The top of a stage's carriage needs a lid that keeps dropped parts out and can be removed by hand. Datum: carriage middle, mounting plane.
- Six steel pads, 11 long, from ±19.5 to ±26.8 across, at 0 and ±26 along, must stand clear above it at height 37. The steel between them is at 35.1.
- Ledges to grip: undersides at height 30.9, on the side faces at ±26.8, beyond ±19 along; the steel below is set back to ±26.1.
- A moving strip, 33 wide, peaks at 34.75 and lies at 27.6 beyond ±49. There two shoes, 6 × 33, press it down, each hung on two springs of 2.5 mm inside diameter at ±10 across.
- In a hard stop, end clamps 28.8 high come as near as ±52.3 along, and their screws' heads, 31 high, as near as ±53.5.
- Grease nipple: near side, −13.5 along, height 31.4. Sensor flag: far side, 14 wide, top 34.3; some users want it on the near side.
- Width at most 65. 1,500 a year.

Snaps, guides and windows in one thin shell call for moulding, and ABS bends enough for snaps. The lid is 107 × 57 mm and tops out at 36.5, so the pads stand 0.5 mm proud. Its 1.4 mm roof clears the strip by 0.35 mm.

Four snaps, 8 mm long, catch the ledges by 0.45 mm. Their 20° ramps let it go on by hand, and 45° holding faces let it pull off by one end. They sit below the outer pads' windows, so the mould's pins form them through those openings.

Ribs at each end guide a shoe with 0.25 mm of play. Tapered pins grip the springs' end coils, so the shoes come off with the lid. The ends are notched up to 29.6, over strip and clamps. Above the notches they still clear the rounded screw heads by 0.3 mm in a hard stop, so the lid can't be longer.

A 4.6 mm hole meets the nipple. The far skirt is notched for the flag; the near one has a slit outline of an opening as wide and as high, to be knocked out if needed. That opening's corner radii are only 0.5 mm, as radii of 2 mm would foul the flag's square corners by 0.33 mm. A flag there also needs threads in the carriage's near side: its designer is asked for two M2.5, 5 mm deep, at ±4.2 along and height 31.7, as on the far side.

The model, in CadQuery:

```python
"""Carriage cover."""

from math import cos, radians, sin, tan
import cadquery as cq

DRAFT = 1
RIDGE_Z = 27.5
WING_IN = 19.5
WING_OUT = 26.8
WING_TOP = 35.1
TABLE_Z = 37
PAD_L = 11
PAD_PITCH = 26
GREASE_X, GREASE_Z = -13.5, 31.4
STRIP_T = 0.1
LIFT_Z, CROWN_R, FOOT_R, LIFT_ANGLE = 34.65, 95, 50, 12  # the arch that the strip takes by itself, with no pull on it
LIFT_FLAT = (LIFT_Z - RIDGE_Z - (CROWN_R + FOOT_R + STRIP_T) * (1 - cos(radians(LIFT_ANGLE)))) / sin(radians(LIFT_ANGLE))
SHOE_X = (CROWN_R + FOOT_R + STRIP_T) * sin(radians(LIFT_ANGLE)) + LIFT_FLAT * cos(radians(LIFT_ANGLE))
SHOE_L = 6
SHOE_W = 33
SPRING_Y = 10
SPRING_D = 3.2
SPRING_WIRE = 0.35
SPRING_PIN_D, SPRING_PIN_GRIP, SPRING_PIN_L, SPRING_PIN_TIP = SPRING_D - 2 * SPRING_WIRE + 0.08, 0.8, 2, 1.6  # the end coils grip these pins, so the shoes stay in the cover
COVER_L, COVER_W, COVER_R, COVER_Z, COVER_TOP, COVER_EDGE = 107, 57, 10, 28.2, 36.5, 0.6
COVER_END_WALL, COVER_SKIRT, PAD_PLAY = 1.25, 1.45, 0.15
COVER_MOUTH_W, COVER_MOUTH_Z = 36, 29.6  # each end is notched over the strip and its clamps
BARB_L, BARB_Y, BARB_LAND, BARB_RAMP = 8, 26.35, 0.3, 20  # the holding faces lean 45 degrees, so the cover pulls off by one end
BARB_Z = COVER_Z + (COVER_W / 2 - COVER_SKIRT - BARB_Y) / tan(radians(BARB_RAMP)) + BARB_LAND
SHOE_RIB_T, SHOE_PLAY, SHOE_LEAD_IN = 1.3, 0.25, 0.4
KNOCKOUT_L, KNOCKOUT_TOP, KNOCKOUT_R, KNOCKOUT_SLIT, KNOCKOUT_TIE = 14.8, 34.6, 0.5, 1, 1.5  # the small radius clears the flag's square corners
PORT_D = 4.6
SIDES = (-1, 1)


def across(x):
    """The plane square to the travel at x; its sketches are in y and z."""
    return cq.Workplane("YZ", origin=(x, 0, 0))


def level(z):
    return cq.Workplane("XY", origin=(0, 0, z))


def hanging(z):
    """A level plane that extrudes downwards."""
    return cq.Workplane(cq.Plane(origin=(0, 0, z), xDir=(1, 0, 0), normal=(0, 0, -1)))


def patch(plane, u0, u1, v0, v1):
    """A rectangle by its edges."""
    return plane.moveTo((u0 + u1) / 2, (v0 + v1) / 2).rect(abs(u1 - u0), abs(v1 - v0))


def rounded(length, width, radius):
    return cq.Sketch().rect(length, width).vertices().fillet(radius)


def pair(x, y, z):
    return [(x, s * y, z) for s in SIDES]


def spring_pin():
    """A pin that a spring's end coil grips, with a tapered tip."""
    return (
        cq.Workplane("XZ")
        .polyline([
            (0, 0),
            (SPRING_PIN_D / 2, 0),
            (SPRING_PIN_D / 2, -SPRING_PIN_GRIP),
            (SPRING_PIN_TIP / 2, -SPRING_PIN_L),
            (0, -SPRING_PIN_L),
        ])
        .close()
        .revolve(360, (0, 0), (0, 1))
    )


def cover_room():
    outline = rounded(COVER_L - 2 * COVER_END_WALL, COVER_W - 2 * COVER_SKIRT, COVER_R - COVER_END_WALL)
    return level(COVER_Z).placeSketch(outline).extrude(WING_TOP - COVER_Z, taper=DRAFT)


def cover_windows():
    """The six openings for the pads; they reach down to the snaps' faces."""
    depth = TABLE_Z - BARB_Z
    spread = depth * tan(radians(DRAFT))
    return (
        hanging(TABLE_Z)
        .rarray(PAD_PITCH, WING_IN - PAD_PLAY + COVER_W / 2 - COVER_SKIRT, 3, 2)
        .rect(PAD_L + 2 * PAD_PLAY + 2 * spread, COVER_W / 2 - COVER_SKIRT - WING_IN + PAD_PLAY + 2 * spread)
        .extrude(depth, taper=DRAFT)
    )


def cover_side_holes():
    """Through the near skirt: the grease port, and the slit round the knock-out for a flag on this side."""
    half = KNOCKOUT_L / 2
    openings = cq.Workplane("XZ", origin=(0, -(COVER_W / 2 - COVER_SKIRT - 0.3), 0))
    for s in SIDES:
        openings = (
            openings.moveTo(s * half, COVER_Z)
            .lineTo(s * half, KNOCKOUT_TOP - KNOCKOUT_R)
            .tangentArcPoint((s * (half - KNOCKOUT_R), KNOCKOUT_TOP), relative=False)
            .lineTo(s * KNOCKOUT_TIE / 2, KNOCKOUT_TOP)
            .lineTo(s * KNOCKOUT_TIE / 2, KNOCKOUT_TOP - KNOCKOUT_SLIT)
            .lineTo(s * (half - KNOCKOUT_SLIT), KNOCKOUT_TOP - KNOCKOUT_SLIT)
            .lineTo(s * (half - KNOCKOUT_SLIT), COVER_Z)
            .close()
        )
    return openings.moveTo(GREASE_X, GREASE_Z).circle(PORT_D / 2).extrude(COVER_SKIRT + 1)


def cover_notches():
    """In the far skirt the knock-out is gone, for the flag; both ends are notched over the strip."""
    notches = patch(level(COVER_Z), -KNOCKOUT_L / 2, KNOCKOUT_L / 2, WING_OUT - 1, COVER_W / 2 + 1).extrude(
        KNOCKOUT_TOP - COVER_Z, taper=DRAFT
    )
    for end in SIDES:
        mouth = patch(level(COVER_Z), end * SHOE_X, end * (COVER_L / 2 + 1), -COVER_MOUTH_W / 2, COVER_MOUTH_W / 2)
        notches = notches.union(mouth.extrude(COVER_MOUTH_Z - COVER_Z, taper=DRAFT))
    return notches


SPRING_SEATS = [p for end in SIDES for p in pair(end * SHOE_X, SPRING_Y, WING_TOP)]

skirt, root = COVER_W / 2 - COVER_SKIRT, COVER_W / 2 - COVER_SKIRT + 0.3
rib_x, rib_y = SHOE_X - SHOE_L / 2 - SHOE_PLAY, SHOE_W / 2 + SHOE_PLAY
rib_h = WING_TOP - COVER_MOUTH_Z
rib_draft = rib_h * tan(radians(DRAFT))

cover = (
    level(COVER_Z)
    .placeSketch(rounded(COVER_L, COVER_W, COVER_R))
    .extrude(COVER_TOP - COVER_Z, taper=DRAFT)
    .faces(">Z")
    .edges()
    .fillet(COVER_EDGE)
    .cut(cover_room())
    .cut(cover_windows())
    .cut(cover_side_holes())
    .cut(cover_notches())
)
for end in SIDES:
    # the shoe's guide
    guide = patch(
        hanging(WING_TOP),
        end * (rib_x - SHOE_RIB_T), end * (COVER_L / 2 - COVER_END_WALL / 2),
        -rib_y - SHOE_RIB_T, rib_y + SHOE_RIB_T,
    ).extrude(rib_h, taper=DRAFT)
    pocket = patch(
        level(COVER_MOUTH_Z),
        end * (rib_x - rib_draft), end * COVER_L,
        -rib_y - rib_draft, rib_y + rib_draft,
    ).extrude(rib_h, taper=DRAFT)
    cover = cover.union(guide.cut(pocket))

    # its lead-in
    lead_in = patch(
        level(COVER_MOUTH_Z),
        end * (rib_x - SHOE_LEAD_IN), end * (COVER_L / 2 - COVER_END_WALL + SHOE_LEAD_IN / 2),
        -rib_y - SHOE_LEAD_IN, rib_y + SHOE_LEAD_IN,
    ).extrude(3 * SHOE_LEAD_IN, taper=30)
    cover = cover.cut(lead_in)

    # snaps
    barb = [(root, COVER_Z), (root, BARB_Z + root - BARB_Y), (BARB_Y, BARB_Z), (BARB_Y, BARB_Z - BARB_LAND), (skirt, COVER_Z)]
    for s in SIDES:
        snap = across(end * PAD_PITCH).polyline([(s * y, z) for y, z in barb]).close().extrude(BARB_L / 2, both=True)
        cover = cover.union(snap)

for seat in SPRING_SEATS:
    cover = cover.union(spring_pin().translate(seat))

result = cover
```
